A robot's leg hangs in a slim bearing and is turned by a servo above it. This part joins the three. The servo's shaft may carry torque only.

Datum: the leg fork's top face on the turning axis, z up.
- Fork: 3 mm thick, with a 7 mm bore and four 5.5 mm holes that clear the heads of the horn's pins. Eight M2 screws on a 26 mm circle, from 22.5 degrees, reach z 5 from below.
- Bearing inner ring: bore 30 mm, from z 1.5 to 6.5, on a spacer ring that lies on the fork. Its shoulder may be 33.5 mm across.
- Servo horn: 22 mm across, face down at z 5, with a 9.95 mm pilot 1.5 mm high and a central screw. Four 3 mm pins on a 16 mm circle, from 45 degrees, hang down to heads at z 0.
- Servo case: from z 9.5.
- Loads: 3.6 N m of twist, which the servo holds before it gives way, and 6.3 N m of tilt.
- 12 a year.

The hub has to clamp the bearing hard and yet leave the horn free. A 29.99 mm seat slips into the ring, and a 33.5 mm shoulder above pulls it down onto its spacer. The hub's underside stands 0.5 mm off the fork, so the screws clamp the ring and not the hub. From 6.3 N m of tilt the worst screw sees about 2 x 6300 / (8 x 13) = 121 N.

The horn sits in a 22.4 mm cup whose floor is 0.5 mm below it. The pins slide in reamed 3 mm holes, each with 3600 / (4 x 8) = 113 N, and so pass on torque but no weight. A recess clears the pilot's end by 0.5 mm, and a 3.2 mm hole lets a key reach the horn's screw.

A 6.96 mm spigot centres the fork. All of it is round, so it is turned from 6061 bar: spigot, seat and shoulder in one chucking, so that they run true to each other, then the cup.

The part in OpenSCAD (millimetres):

```openscad
// Yaw hub.

$fn = 96;

M3_CLEAR = 3.2;
LEAD_IN = 0.3;
THICK = 3;
HORN = 22;                              // Dynamixel RX-28
HORN_CIRCLE = 16;
HORN_STAND = 4.5;
PILOT = 10;                             // recess for the horn's pilot
PILOT_HIGH = 1.5;                       // the pilot's height
YAW_BORE = 30;
YAW_WIDE = 5;
YAW_INNER = 33.5;
RING_THICK = 1.5;
FLOAT = 0.5;                            // the hub stands this far off the fork, so that it clamps its ring, and off the horn, so that it never loads the servo's shaft
YAW_TOP = RING_THICK + YAW_WIDE;
YAW_HORN = YAW_TOP + THICK - HORN_STAND;
HUB_FLOOR = YAW_HORN - FLOAT;
HUB_TOP = YAW_TOP + 1.5;
HUB_CUP = HORN + 0.4;
HUB_RECESS = HUB_FLOOR - PILOT_HIGH;    // clears the horn's pilot
HUB_PILOT = 7;                          // its seat in the fork
HUB_CIRCLE = 26;                        // its eight screws
HUB_THREAD = 2;
HUB_SPIGOT = HUB_PILOT - 0.04;
DRIVE_PIN = 3;
YAW_SHAFT = YAW_BORE - 0.01;
eps = 0.01;


module polar(circle, count, start = 45) {
    for (i = [0 : count - 1])
        rotate([0, 0, start + i * 360 / count])
            translate([circle / 2, 0, 0])
                children();
}


module hole(d) {
    translate([0, 0, -PILOT_HIGH - eps])
        cylinder(d = d, h = HUB_TOP + PILOT_HIGH + 2 * eps);
}


// Hangs the leg in the bearing. It slides on the horn's four pins, so that the servo's shaft only turns it.
module yaw_hub() {
    spigot = HUB_SPIGOT / 2;
    seat = YAW_SHAFT / 2;
    cup = HUB_CUP / 2;
    recess = HUB_RECESS;

    difference() {
        rotate_extrude()
            polygon([
                [0, -PILOT_HIGH],
                [spigot - LEAD_IN, -PILOT_HIGH],
                [spigot, LEAD_IN - PILOT_HIGH],
                [spigot, FLOAT],
                [seat - LEAD_IN, FLOAT],
                [seat, FLOAT + LEAD_IN],
                [seat, YAW_TOP],
                [YAW_INNER / 2, YAW_TOP],
                [YAW_INNER / 2, HUB_TOP],
                [cup + LEAD_IN, HUB_TOP],
                [cup, HUB_TOP - LEAD_IN],
                [cup, HUB_FLOOR],
                [PILOT / 2 + LEAD_IN, HUB_FLOOR],
                [PILOT / 2, HUB_FLOOR - LEAD_IN],
                [PILOT / 2, recess],
                [0, recess]
            ]);
        hole(M3_CLEAR);                             // for the key of the horn's own screw
        polar(HORN_CIRCLE, 4)
            hole(DRIVE_PIN);
        polar(HUB_CIRCLE, 8, 22.5)
            hole(HUB_THREAD);                       // M2
    }
}


yaw_hub();
```
